The lowest note of a harmonica, F3 at 174.6 Hz, comes from one metal tongue that swings through a slot when blown.

- Plate slot: 2.05 mm wide, 18.1 mm long, with corners rounded. Datum: its root end, on the centreline.
- A Ø1 rivet sits 1.8 mm behind the datum. The plate's front edge is 4.5 mm behind it.
- A chamber wall stands 2 mm to one side of the centreline. A 3.2 mm wide valve is centred 4 mm to the other side.
- Side clearance in the slot: 0.015 to 0.04 mm.
- It must speak from 0.3 kPa, and stay open until about 0.8 kPa of steady pressure.
- Fine tuning by hand must be possible both ways.
- Wet breath, endless cycles. 5,000 a year.

A plain stainless tongue of this length sounds F3 at 0.071 mm thick, but 0.2 kPa would close it over a 0.45 mm gap. It needs a stiffer root and a heavier tip.

So the 18 mm tongue is ground to a profile: a root of about 0.13 mm, a waist half as thick at 65% of the length, then a rise to a 0.48 mm weight at the tip. With the tip set 0.45 mm above the slot, it closes at about 0.8 kPa. Filing the tip raises the note, and filing the root lowers it.

The pad keeps the strip's full 0.5 mm, for a firm seat. It is 3.5 × 3.2 mm, 0.4 mm clear of the wall, and runs out into the tongue over 1.2 mm on a smooth curve that spares the root from a stress peak.

Hard 301 strip resists fatigue and breath. The blank is die-cut, and its flanks are ground to 2 mm within 0.005 mm, to suit the measured slot.

The model, in CadQuery:

```python
"""Reed F3. A thick pad, and a tongue that is ground to width and to a profile."""

from functools import cache
from itertools import accumulate
from math import pi, sqrt
import cadquery as cq

NOTES = [f"{name}{octave}" for octave in range(3, 7) for name in "C Db D Eb E F Gb G Ab A Bb B".split()][5:44]
SOUND_SPEED = 4_940_000  # mm/s along stainless strip
REED_T, REED_W, REED_R = 0.5, 2, 0.25  # strip, tongue's width, corners
TONGUE_L = {"A": 18, "B": 16.5, "C": 15, "D": 13.5, "E": 12, "F": 10.5}  # six blanks serve all notes
TOP_NOTE = {"A": "B3", "B": "F4", "C": "B4", "D": "F5", "E": "B5", "F": "G6"}
PAD_L, PAD_W, RUN_OUT = 3.5, 3.2, 1.2  # the pad's thickness runs out into the tongue on a radius of about 2
WAIST, WAIST_AT = 0.5, 0.65  # shares of the root's thickness and of the tongue's length
TIP_T, TIP_GAP = (0.48, 0.05), (0.45, 0.08)  # from F3 to G6: a weight on the low reeds, a feather on the high ones
RIVET_D = 1
RIVET_BACK = 1.8


def blank_size(note):
    return next(size for size, top in TOP_NOTE.items() if NOTES.index(note) <= NOTES.index(top))


def tongue_length(note):
    return TONGUE_L[blank_size(note)]


def graded(note, lowest, highest):
    return lowest * (highest / lowest) ** (NOTES.index(note) / (len(NOTES) - 1))


def hertz(note):
    return 440 * 2 ** ((NOTES.index(note) - NOTES.index("A4")) / 12)


def pitch_of(profile, cells=200):
    """A tongue's own frequency: it is bent by its inertia until the shape repeats."""
    def thickness(x):
        (x0, t0), (x1, t1) = next(pair for pair in zip(profile, profile[1:]) if x < pair[1][0])
        return t1 + (t0 - t1) * ((x1 - x) / (x1 - x0)) ** (2 if x < RUN_OUT else 1)

    def summed(values):
        return [(total - value / 2) * dx for total, value in zip(accumulate(values), values)]

    dx = profile[-1][0] / cells
    thick, shape = [thickness((i + 0.5) * dx) for i in range(cells)], [1] * cells
    for _ in range(4):
        moments = summed(summed([t * y / shape[-1] for t, y in zip(thick, shape)][::-1]))[::-1]
        shape = summed(summed([12 * m / t ** 3 for m, t in zip(moments, thick)]))
    return SOUND_SPEED / sqrt(shape[-1]) / (2 * pi)


@cache
def tongue_profile(note):
    """Place and thickness at the pad, root, waist and tip. The root is as thick as the note needs."""
    length, tip, root = tongue_length(note), round(graded(note, *TIP_T), 3), REED_T / 4
    for _ in range(8):
        profile = [(0, REED_T), (RUN_OUT, round(root, 3)), (WAIST_AT * length, round(WAIST * root, 3)), (length, tip)]
        root *= (hertz(note) / pitch_of(profile)) ** (2 / 3)
    return profile


def reed_outline(length, height, width=REED_W):
    tongue = cq.Workplane("XY").box(length, width, height, centered=(False, True, False))
    return (
        cq.Workplane("XY")
        .box(PAD_L, PAD_W, height, centered=(False, True, False))
        .translate((-PAD_L, 0, 0))
        .union(tongue)
        .edges("|Z")
        .fillet(REED_R)
        .moveTo(-RIVET_BACK, 0)
        .circle(RIVET_D / 2)
        .cutBlind(height)
    )


def tongue_top(note):
    """The profile's corners on the tongue, which is lifted to its gap from the thick shoulder."""
    return [(x, t + graded(note, *TIP_GAP) * x / tongue_length(note)) for x, t in tongue_profile(note)]


note = "F3"

length, gap = tongue_length(note), graded(note, *TIP_GAP)
pad, root, waist, tip = tongue_top(note)
reed = (
    cq.Workplane("XZ")
    .moveTo(*pad)
    .lineTo(-PAD_L, REED_T)
    .lineTo(-PAD_L, 0)
    .lineTo(0, 0)
    .lineTo(length, gap)
    .lineTo(*tip)
    .lineTo(*waist)
    .lineTo(*root)
    .tangentArcPoint(pad, relative=False)
    .close()
    .extrude(PAD_W, both=True)
    .intersect(reed_outline(length, 2 * REED_T))
)

result = reed
```
